- Rear half of a robot's torso: a cover that staff remove, with the controls and a service opening.
- Datum: the body's vertical centre line; x to its left, y backward, heights from the floor.
- Front half: ends at y -0.75. A tongue behind each flank's edge lies against this part's inside.
- Four pillars with M4 threads end at y 95.5, at x ±52, heights 963 and 1,148.
- Two shoulder lugs with M4 threads, at y 30, height 1,285.
- Waist below: ends at 910, may rise 3 mm. Neck above: starts at 1,316. Shoulder caps: faces at x ±155.
- Buttons at height 1,178: 22 mm stop in the middle, 12 mm at x 36, 16 mm at x -36.
- Speakers face both flanks at y 38, height 1,030.
- Boards behind the middle of the back need a hand's access.

A large open shell at a hundred a year suits thermoforming: ABS with a 3 mm wall, opened on the router, drilled in a jig and painted. To let it off the tool, the flanks' widest line is placed ahead of the seam, so the walls already close in from their edge.

The back is flattened at y 98.5, which puts its inner face on the pillars at 95.5. The flat also seats the buttons, in holes of 22.3, 12.2 and 16.2 mm, and a hatch. The hatch's opening is 88 × 122 mm at height 1,055, with four 6 mm holes for rivet nuts.

The shell runs from height 913 to 1,314.5 and starts at y 0.75, which makes a 1.5 mm seam with the front. The tongues keep the flanks flush, so they need no screws. Nineteen 3 mm holes in each flank let the speakers out.

The part in build123d (millimetres):

```python
"""Torso back."""

import math
from bisect import bisect
from functools import cache
from itertools import accumulate
from build123d import *

TORSO = ((885, 118, -95, 94, 0, 2.6, 2.6), (915, 117, -95, 97, 0, 2.6, 2.6), (955, 117, -96, 104, 0, 2.6, 2.6),
         (1020, 119, -98, 110, 0, 2.6, 2.6), (1085, 123, -102, 111, 0, 2.6, 2.6), (1125, 127, -104, 109, 0, 2.6, 2.6),
         (1150, 137, -105, 105, 0, 2.5, 2.5), (1166, 156, -104, 104, 0, 2.3, 2.3), (1190, 176, -102, 102, 0, 2.1, 2.1),
         (1225, 185, -94, 94, 0, 2, 2), (1258, 177, -81, 81, 0, 2, 2), (1279, 156, -69, 69, 0, 2, 2), (1290, 128, -62, 62, 0, 2, 2),
         (1300, 92, -55, 55, 0, 2, 2), (1307, 63, -50, 50, 0, 2, 2), (1314, 49, -47, 47, 0, 2, 2), (1324, 45, -45, 45, 0, 2, 2),
         (1338, 44, -44, 44, 0, 2, 2))
WALL = 3
WIDE_SEAM = 1.5
WAIST_Z = (680, 910)
WAIST_FLOAT = 3
TORSO_Z, TORSO_HALF = (WAIST_Z[1] + WAIST_FLOAT, 1314.5), 155
PARTING_SHIFT = 18  # gives the torso's flat flanks their draft at the seam
SHOULDER_SCREW = (30, 1285)
BACK_Y, SPOT_FACE = 98.5, (10, 0.5)  # the flat of the back and the seats of its screws
CHEST_AT, CHEST_TILT = (0, -92, 1188), 11
HATCH_Z = 1055
HATCH_OPENING = (88, 122, 10)
HATCH_SCREWS = (51, 60)
STOP_Z, STOP_HOLE = 1178, 22.3  # IEC 60947 panel hole
RESET_X, RESET_HOLE, RELEASE_HOLE = 36, 12.2, 16.2  # the release button mirrors the reset button
SPEAKER_Y, SPEAKER_Z, GRILLE_D, GRILLE_PITCH = 38, 1030, 3, 7
RIVET_NUT_D = 6
BACK_POSTS = ((52, 963), (52, 1148))
METRIC = {3: (0.5, 3.4), 4: (0.7, 4.5), 5: (0.8, 5.5), 6: (1, 6.6), 8: (1.25, 9), 10: (1.5, 10.5)}
DOWN = (Align.CENTER, Align.CENTER, Align.MAX)


def both(*spots):
    """Each place, on the right and on the left."""
    return [(side * x, y) for x, y in spots for side in (1, -1)]


def four(x, y, at=(0, 0)):
    return [(at[0] + a, at[1] + b) for a, b in both((x, y), (x, -y))]


def polar(radius, angle):
    return radius * math.cos(math.radians(angle)), radius * math.sin(math.radians(angle))


def ring(pcd, count, start=45):
    return [polar(pcd / 2, start + 360 * k / count) for k in range(count)]


def rear(y):
    """The plane at y, looking back; its coordinates are -x and z."""
    return Plane((0, y, 0), x_dir=(-1, 0, 0), z_dir=(0, 1, 0))


def on(plane, spots=((0, 0),), z=0):
    """Places on a plane."""
    return [plane.location * Pos(x, y, z) for x, y in spots]


def holes(plane, spots, d, depth):
    with Locations(on(plane, spots)):
        Cylinder(d / 2, depth, align=DOWN, mode=Mode.SUBTRACT)


def clear(m):
    return METRIC[m][1]


def window(plane, size, depth, at=(0, 0)):
    """Cuts a rounded rectangle (width, height, radius) down from a plane."""
    with BuildSketch(plane) as sketch:
        with Locations(at):
            RectangleRounded(*size)
    extrude(sketch.sketch, amount=-depth, mode=Mode.SUBTRACT)


def box(x, y, z):
    """A block between limits, as a solid."""
    return Solid.make_box(x[1] - x[0], y[1] - y[0], z[1] - z[0], Plane((x[0], y[0], z[0])))


def beyond(plane, depth=0.0):
    """All that lies in front of a plane, from depth behind it."""
    return plane * box((-300, 300), (-400, 400), (-depth, 100))


@cache
def profile(rows):
    """The rows as a smooth function of u, 0 to 1 along the outline: a natural cubic spline through each column."""
    run = [0, *accumulate(math.hypot(b[0] - a[0], max(abs(q - p) for p, q in zip(a[1:4], b[1:4]))) for a, b in zip(rows, rows[1:]))]
    knots = [s / run[-1] for s in run]
    steps = [b - a for a, b in zip(knots, knots[1:])]
    bends = []
    for column in zip(*rows):
        rates = [(b - a) / h for a, b, h in zip(column, column[1:], steps)]
        bend = [0.0] * len(rows)
        for _ in range(40):
            for k in range(1, len(rows) - 1):
                bend[k] = (6 * (rates[k] - rates[k - 1]) - steps[k - 1] * bend[k - 1] - steps[k] * bend[k + 1]) / (2 * (steps[k - 1] + steps[k]))
        bends.append(bend)

    @cache
    def row(u):
        k = min(max(bisect(knots, u) - 1, 0), len(steps) - 1)
        t, h = (u - knots[k]) / steps[k], steps[k]
        return [a * (1 - t) + b * t + h * h / 6 * (m[k] * ((1 - t) ** 3 - 1 + t) + m[k + 1] * (t ** 3 - t))
                for a, b, m in zip(rows[k], rows[k + 1], bends)]
    return row


def spot(rows, u, turn, depth=0.0):
    """The point of a skin at u, turn degrees round from the front toward +x, and depth under its surface."""
    z, half, ahead, behind, mid, full_ahead, full_behind = profile(rows)(u)
    c, s = polar(1, turn)
    n, reach = (full_ahead, mid - ahead) if c > 0 else (full_behind, behind - mid)
    r = (abs(s) ** n + abs(c) ** n) ** (-1 / n)
    point = Vector(half * r * s, mid - reach * r * c, z)
    return point - outward(rows, u, turn) * depth if depth else point


def outward(rows, u, turn):
    """The skin's normal there."""
    across = spot(rows, u, turn + 0.5) - spot(rows, u, turn - 0.5)
    return across.cross(spot(rows, u + 0.001, turn) - spot(rows, u - 0.001, turn)).normalized()


def solve(rising, value, low, high):
    """Where a rising function reaches a value."""
    for _ in range(36):
        middle = (low + high) / 2
        low, high = (middle, high) if rising(middle) < value else (low, middle)
    return middle


def level(rows, z):
    """The u at which a skin reaches the height z."""
    return solve(lambda u: profile(rows)(u)[0], z, -0.1, 1.1)


def seat(rows, turn, z):
    """The plane that touches a skin, its x level."""
    u = level(rows, z)
    normal = outward(rows, u, turn)
    return Plane(spot(rows, u, turn), x_dir=Vector(0, 0, 1).cross(normal), z_dir=normal)


def loop(points):
    return Wire([Edge.make_spline(points, periodic=True, parameters=list(range(len(points) + 1)))])


def levelled(points):
    z = sum(p.Z for p in points) / len(points)
    return [Vector(p.X, p.Y, z) for p in points]


def lofted(loops):
    """A solid through closed loops of points, with level ends."""
    return Solid.make_loft([loop(points) for points in (levelled(loops[0]), *loops[1:-1], levelled(loops[-1]))])


TURNS = [7.5 * i for i in range(48)]


@cache
def skin(rows, depth=0.0, count=24, seam=180):
    """All that lies deeper than depth under a skin."""
    return lofted([[spot(rows, k / (count - 1), seam + turn, depth) for turn in TURNS] for k in range(count)])


def torso_rows(side):
    """The front (-1) or back (1) half's skin; the fuller a row, the further its widest line lies beyond the seam."""
    return tuple((*row[:4], -side * PARTING_SHIFT * (row[5] - 2), *row[5:]) for row in TORSO)


@cache
def torso_form(depth, side=-1):
    """The torso, flattened under the screen or round the hatch."""
    return (skin(torso_rows(side), depth, 48, 90 - 90 * side) - beyond(HATCH_PLANE if side > 0 else CHEST, depth)).solid()


def leaning(origin, tilt):
    """A plane that looks forward and tilt degrees up."""
    ahead, up = polar(1, tilt)
    return Plane(origin, x_dir=(1, 0, 0), z_dir=(0, -ahead, up))


CHEST = leaning(CHEST_AT, CHEST_TILT)
HATCH_PLANE = Plane((0, BACK_Y, HATCH_Z), x_dir=(-1, 0, 0), z_dir=(0, 1, 0))
GRILLE_TURN = solve(lambda turn: spot(torso_rows(1), level(TORSO, SPEAKER_Z), turn).Y, SPEAKER_Y, 90, 180)
GRILLES = [seat(torso_rows(1), side * GRILLE_TURN, SPEAKER_Z) for side in (1, -1)]
GRILLE = [(0, 0), *ring(2 * GRILLE_PITCH, 6, 0), *ring(4 * GRILLE_PITCH, 12, 0)]
SHOULDER_TURN = solve(lambda turn: spot(TORSO, level(TORSO, SHOULDER_SCREW[1]), turn).Y, SHOULDER_SCREW[0], 90, 180)
SHOULDER_SEATS = [seat(TORSO, side * SHOULDER_TURN, SHOULDER_SCREW[1]) for side in (1, -1)]


def torso_half(side):
    """Adds the front (-1) or back (1) half of the torso, open at waist, neck and shoulders."""
    add(torso_form(0, side) & box((-TORSO_HALF, TORSO_HALF), sorted((side * WIDE_SEAM / 2, side * 200)), TORSO_Z))
    add(torso_form(WALL, side), mode=Mode.SUBTRACT)


with BuildPart() as torso:
    torso_half(1)
    window(HATCH_PLANE.offset(1), HATCH_OPENING, WALL + 2)
    holes(HATCH_PLANE.offset(1), four(*HATCH_SCREWS), RIVET_NUT_D, WALL + 2)
    holes(rear(BACK_Y + 1), both(*BACK_POSTS), clear(4), WALL + 2)
    holes(rear(BACK_Y + 1), both(*BACK_POSTS), SPOT_FACE[0], SPOT_FACE[1] + 1)
    holes(rear(BACK_Y + 1), [(0, STOP_Z)], STOP_HOLE, WALL + 2)
    holes(rear(BACK_Y + 1), [(-RESET_X, STOP_Z)], RESET_HOLE, WALL + 2)
    holes(rear(BACK_Y + 1), [(RESET_X, STOP_Z)], RELEASE_HOLE, WALL + 2)
    for plane in GRILLES:
        holes(plane.offset(2), GRILLE, GRILLE_D, 9)
    for plane in SHOULDER_SEATS:
        holes(plane.offset(2), [(0, 0)], clear(4), WALL + 4)

result = torso.part
```
